In a model helicopter's gearbox, an upright shaft takes the motor's torque through a one-way clutch and drives the main gear and a tail belt. Heights are from the shaft's lower end.

- Ball bearings 8 × 16 × 5 at 0–5 and 41–46 mm. The upper inner ring is 10.6 mm across and must stop the shaft from dropping.
- Roller clutch at 9–21 mm. Its rollers run directly on a hard 8 mm h5 surface.
- Belt pulley, bore 8, with an M3 set screw at 26.8 mm.
- Main gear at 51–63 mm: acetal, 60 teeth, module 1.25, 20°, centre distance 46.0 mm, ratio about 4.6:1.
- Peak torque 2.05 N m; tangential tooth force 239 N after losses; 10,600 rpm.
- Pulleys, clutch and a closed belt go on from below.
- 300 a year.

The clutch decides the material. Its rollers need a hard, ground track, so the shaft is 16MnCr5, case-hardened and ground to 8 mm h5 over its lower 45 mm. That length has no step, so clutch, pulley and belt slide on from below.

A ratio of 4.6 gives 13 teeth. The normal centre distance would be 1.25 × 73/2 = 45.6 mm. A profile shift of 0.3 brings it to 46.0 and also avoids undercut, which needs at least 0.24 at 13 teeth.

The teeth are cut in one piece with the shaft and are 15 mm wide, so they overlap the gear by 1.5 mm at each end. Below them a 10.4 mm shoulder rests on the upper bearing's inner ring only. It is smaller than the tooth root, so the hob runs out freely. A grinding wheel would leave a radius in the corner under the shoulder, and one over 0.2 mm would hold the shoulder off the ring. So the wheel runs out in a relief groove at 45–46 mm, 0.2 mm deep, with a 0.2 mm radius in the corner. The groove slopes in over its first 0.2 mm, and leaves the ring 4 of its 5 mm of seat.

The overhung tooth load bends the journal with 254 × 13.5/50.3 = 68 MPa, and the 7.6 mm left in the groove with 254 × 11.8/43.1 = 70 MPa. A flat 0.5 mm deep takes the set screw.

CAD program (CadQuery, mm):

```python
"""Pinion shaft."""

import math
import cadquery as cq

shaft_bearing = (8, 16, 5)
freewheel = (8, 12, 12)
peg_z = 124
block_t = 8
middle_z = 159
lower_z = peg_z - block_t / 2
module = 1.25
pinion_teeth = 13
pinion_shift = 0.3
backlash = 0.1
flange_t = 0.8
tail_belt_w = 6
belt_play = 0.5
front_pulley_hub = (14, 3.8, 3)
drive_sink = 2
shaft_z = lower_z + block_t - drive_sink - shaft_bearing[2]
pinion_z, pinion_w = 170.5, 15
boom_z = 154


def gear(teeth, width, shift=0.0):
    """Involute teeth of 20 degrees, one of them on +x."""
    pitch_r, pressure = module * teeth / 2, math.radians(20)
    base_r, root_r, tip_r = pitch_r * math.cos(pressure), pitch_r + (shift - 1.25) * module, pitch_r + (shift + 1) * module
    thickness = module * (math.pi / 2 + 2 * shift * math.tan(pressure)) - backlash
    middle_r = pitch_r + shift * module

    def flank(r, tooth, side):
        roll = math.acos(min(base_r / r, 1))
        spread = thickness / 2 / pitch_r + math.tan(pressure) - pressure - math.tan(roll) + roll
        angle = 2 * math.pi * tooth / teeth + side * spread
        return r * math.cos(angle), r * math.sin(angle)

    outline = cq.Workplane("XY").moveTo(*flank(root_r, 0, -1))
    for k in range(teeth):
        if k > 0:
            outline = outline.lineTo(*flank(root_r, k, -1))
        outline = (
            outline.lineTo(*flank(base_r, k, -1))
            .threePointArc(flank(middle_r, k, -1), flank(tip_r, k, -1))
            .lineTo(*flank(tip_r, k, 1))
            .threePointArc(flank(middle_r, k, 1), flank(base_r, k, 1))
            .lineTo(*flank(root_r, k, 1))
        )
    return outline.close().extrude(width)


journal_r, journal_l = (freewheel[0] - 0.003) / 2, middle_z + block_t - shaft_z  # h5: the freewheel's rollers run on it
pinion_span = (pinion_z - shaft_z, pinion_z + pinion_w - shaft_z)
relief_w, relief_depth = 1, 0.2  # the grinding wheel runs out here; the corner's radius stays within the journal's, clear of the bearing
relief_r = journal_r - relief_depth
flat_depth, flat_l = 0.5, 4.5


def set_screw_z(belt_w, hub):
    """How far a pulley's set screw stands from the middle of its belt."""
    return belt_w / 2 + belt_play + flange_t + hub[1] / 2


front_screw_z = set_screw_z(tail_belt_w, front_pulley_hub)
pinion_flat_z = boom_z - front_screw_z - shaft_z


def shaft_flat(r, z):
    """The flat on +x that a set screw bears on."""
    return cq.Workplane("XY").box(2, 2 * r, flat_l).translate((r - flat_depth + 1, 0, z))


shaft = (
    cq.Workplane("XZ")
    .moveTo(0, 0)
    .lineTo(journal_r - 0.5, 0)
    .lineTo(journal_r, 0.5)
    .lineTo(journal_r, journal_l - relief_w)
    .lineTo(relief_r, journal_l - relief_w + relief_depth)
    .lineTo(relief_r, journal_l - relief_depth)
    .tangentArcPoint((relief_depth, relief_depth))
    .lineTo(5.2, journal_l)
    .lineTo(5.2, pinion_span[0] - 1)
    .tangentArcPoint((1, 1))
    .lineTo(6.5, pinion_span[0])
    .lineTo(6.5, pinion_span[1])
    .lineTo(0, pinion_span[1])
    .close()
    .revolve(360, (0, 0, 0), (0, 1, 0))
)

result = (
    shaft
    .union(gear(pinion_teeth, pinion_w, pinion_shift).translate((0, 0, pinion_span[0])))
    .cut(shaft_flat(journal_r, pinion_flat_z))
)
```
